A crawler's front bumper is a bow of 8 mm rod in 316 stainless. Each of its two ends needs a piece that joins it to the flat inner side of a gear case; 400 a year, and the same piece should serve left and right.

Take the front axle's centre as datum. The case has two M5 threads, both 27.7 mm below the axle, one 6 mm ahead and one 14 mm behind. The rod's axis runs 17 mm below the axle and 7 mm off the case's face. It starts 8 mm ahead of the axle and is straight until 32 mm ahead, where a bend begins. The bow's front is 208 mm ahead of the axle, and 110 N may push up there, shared by both ends. It lives in sewage and must come off for repair.

The rod's surface is 3 mm from the case, so a flat 3 mm plate fills the gap and needs no bend. That also makes it the same piece on both sides. It is laser-cut from 316, the rod's own grade, and TIG-welded to it.

The plate reaches 30 mm ahead of the axle. That gives 22 mm of weld along the straight rod and stops before the bend.

Each lug takes 55 N at a lever of 212 mm from the middle of its screws, or 11.7 N m. With the screws 20 mm apart, the front one takes 583 + 27 = 610 N, which is easy for an M5. The plate is 23 mm high there, and its weakest section is at the front screw's hole: 55 × 202 / 184 = 60 MPa. The rod will bend long before the lug. The corners are rounded by 3 to 4 mm so they don't catch rags.

The part in build123d (millimetres):

```python
"""Bail lug: the plate at each end of the bumper. x runs aft and y up, from the middle axle's centre, 140 mm behind the front axle's."""

from build123d import *

CLEAR = {1.6: 1.8, 2: 2.4, 2.5: 2.9, 3: 3.4, 4: 4.5, 5: 5.5, 6: 6.6, 8: 9}  # ISO 273 medium
UP = (0, 0, 1)
LUG_T = 3
LUG = [(-119, -34, 4), (-119, -21, 4), (-140, -11, 4), (-170, -11, 3), (-170, -22, 4), (-152, -34, 4)]
LUG_BOLTS = [(-126, -27.7), (-146, -27.7)]
ABOVE = (Align.CENTER, Align.CENTER, Align.MIN)
CUT = Mode.SUBTRACT


def facing(at, out, across=None):
    """A place whose z points along out."""
    return Plane(origin=at, x_dir=across, z_dir=out).location


def outline(points):
    """A flat face through the points, rounded where a point gives a radius."""
    corners = [p[:2] for p in points]
    clockwise = sum((b[0] - a[0]) * (b[1] + a[1]) for a, b in zip(corners, corners[1:] + corners[:1])) > 0
    with BuildSketch() as flat:
        Polygon(*(corners[::-1] if clockwise else corners), align=None)
        for u, v, radius in (p for p in points if len(p) == 3):
            fillet(flat.vertices().sort_by_distance((u, v))[0], radius)
    return flat.sketch


def drilled(points, along, d, depth):
    with Locations(*[facing(at, along) for at in points]):
        Cylinder(d / 2, depth, align=ABOVE, mode=CUT)


with BuildPart() as lug:
    extrude(outline(LUG), LUG_T)
    drilled([(*p, 0) for p in LUG_BOLTS], UP, CLEAR[5], LUG_T)

result = lug.part
```
